Up the side of a robot's lower arm runs a cable harness 52 mm thick. It must be held clear of the casting at one point, and this part carries the clip there.

Datum: the point midway between two M8 threads in the arm, on their milled pads.
- The threads lie 40 mm ahead of and 40 mm behind the datum; the pads are 28 mm across.
- The clip's M8 screw lies 24 mm behind the datum and 86 mm below it. The clip seats on a face 90 mm out from the pads, parallel to them, with a nut behind.
- The clip is 36 mm high. From 11 mm behind its screw to 72 mm ahead of it, it needs a flat backing.
- Load: a quarter of a 30 kg harness, doubled for hard stops, is 150 N in any direction, at the harness's middle, 28 mm out from the clip's seat.
- Coolant mist; fitted from outside the arm with ordinary keys.
- Yearly need: 600.

The clip's face is parallel to the pads but 90 mm further out and lower down, which a strip with two opposite right-angle bends gives directly. I cut it from 4 mm S235 sheet by laser and fold it on a brake with 5 mm inside radii. Each bend takes up 9 mm, so a 72 mm flat between them makes the 90.

The foot is 120 mm wide, which leaves 20 mm beyond each screw's centre. Its two 9 mm holes sit 18 mm from the start of the bend, so the screw heads lie on flat metal.

The outer leg hangs down 92 mm and is as wide as the foot. It backs the whole clip and leaves the nut open from behind.

The worst pull acts about 146 mm from the foot's screws. Across the holes 102 mm of sheet remains, so 150 N gives about 80 MPa, well under the steel's 235. The free corners are rounded to 5 mm, but that alone doesn't spare hands and cable sleeve: the laser leaves the sheet's edges sharp, and the harness lies only 2 mm off the outer leg and can rub on its lower edge. So every cut edge is broken by 0.4 mm after the laser. The folded shelf is then painted against the coolant mist.

The part in build123d (millimetres):

```python
"""Harness shelf.

The origin lies on the foot's back, where the first bend begins, 18 mm below the brief's datum.
x points down, y ahead and z out from the arm.
SHELF_Y, SHELF_Z and SHELF_HOLES are in the arm's own frame, with x ahead and z up.
"""

from math import radians, tan
from types import SimpleNamespace as Sizes
from build123d import *

CLEAR = {3: 3.4, 4: 4.5, 5: 5.5, 6: 6.6, 8: 9, 10: 11, 12: 13.5, 16: 17.5, 20: 22}


def rounded(points, radius):
    return [(u, v, radius) for u, v in points]


SHELF_Y, SHELF_Z, SHELF_HOLES = -270, 408, [(-52, 0), (28, 0)]
SHELF_CLAMP = (54, -24)
SHELF_RISE = 18
LEG_CORNER = 5
EDGE_BREAK = 0.4  # on every cut edge, for hands and the harness's sleeve
SHELF = Sizes(t=4, r=5, width=120, head=rounded([(-30, -60), (-30, 60)], 5), legs=[(90, 72), (-90, 92)])


def outline(points):
    """A closed sketch; a third number rounds that corner."""
    with BuildSketch() as sketch:
        area = sum(a[0] * b[1] - b[0] * a[1] for a, b in zip(points, [*points[1:], points[0]]))
        Polygon(*[p[:2] for p in (points if area > 0 else points[::-1])], align=None)
        for u, v, radius in (p for p in points if len(p) == 3):
            fillet(sketch.vertices().sort_by_distance((u, v, 0))[0], radius)
    return sketch.sketch.face()


def spun(profile, plane=Plane.XY, mode=Mode.ADD):
    """Revolves a profile of (radius, height) about the plane's z."""
    revolve(plane.location * Plane.XZ.location * outline(profile), Axis(plane.origin, plane.z_dir), mode=mode)


def pad(plane, points, height, mode=Mode.ADD, draft=0):
    extrude(plane.location * outline(points), height, dir=plane.z_dir, taper=draft, mode=mode)


def boss(planes, diameter, length, mode=Mode.ADD, draft=0):
    """A round boss whose top lies in the plane."""
    for plane in planes if isinstance(planes, list) else [planes]:
        spun([(0, 0), (diameter / 2, 0), (diameter / 2 + length * tan(radians(draft)), -length), (0, -length)], plane, mode)


def legs_of(sheet):
    """The underside of each flat of a bent part, with its origin where that flat begins; the head comes first."""
    places = [Location()]
    for (angle, _), run in zip(sheet.legs, [0, *[length for _, length in sheet.legs]]):
        pivot = sheet.t + sheet.r if angle > 0 else -sheet.r
        places.append(places[-1] * Pos(run, 0, pivot) * Rot(0, -angle, 0) * Pos(0, 0, -pivot))
    return [Plane(p) for p in places]


def pierced(sheet, flats):
    for k, x, y, diameter in sheet.holes:
        boss(Plane(flats[k].location * Pos(x, y, sheet.t)), diameter, sheet.t, Mode.SUBTRACT)


def folded(sheet):
    half, flats = sheet.width / 2, legs_of(sheet)
    pad(flats[0], [(0, -half), *sheet.head, (0, half)], sheet.t)
    for k, (angle, length) in enumerate(sheet.legs, 1):
        root = flats[k].location * Plane.YZ.location * outline([(-half, 0), (half, 0), (half, sheet.t), (-half, sheet.t)])
        pivot = flats[k].origin + flats[k].z_dir * (sheet.t + sheet.r if angle > 0 else -sheet.r)
        revolve(root, Axis(pivot, (0, angle, 0)), abs(angle))
        corner = (LEG_CORNER,) * (k == len(sheet.legs))
        pad(flats[k], [(0, -half), (length, -half, *corner), (length, half, *corner), (0, half)], sheet.t)
    pierced(sheet, flats)


def seen_from(flat, points):
    return [tuple(flat.to_local_coords(Vector(p)))[:2] for p in points]


SHELF_PLACE = Plane((sum(x for x, _ in SHELF_HOLES) / 2, SHELF_Y, SHELF_Z - SHELF_RISE), (0, 0, -1), (0, -1, 0)).location
SHELF.holes = [(2, *SHELF_CLAMP, CLEAR[8]), *[(0, *p, CLEAR[8]) for p in seen_from(Plane(SHELF_PLACE), [(x, SHELF_Y, SHELF_Z) for x, _ in SHELF_HOLES])]]

with BuildPart() as part:
    folded(SHELF)
    # All edges but those through the thickness and the lines where the bends begin and end
    chamfer(part.edges().filter_by(lambda edge: SHELF.t + 0.1 < edge.length < SHELF.width - 0.1), EDGE_BREAK)

result = part.part
```
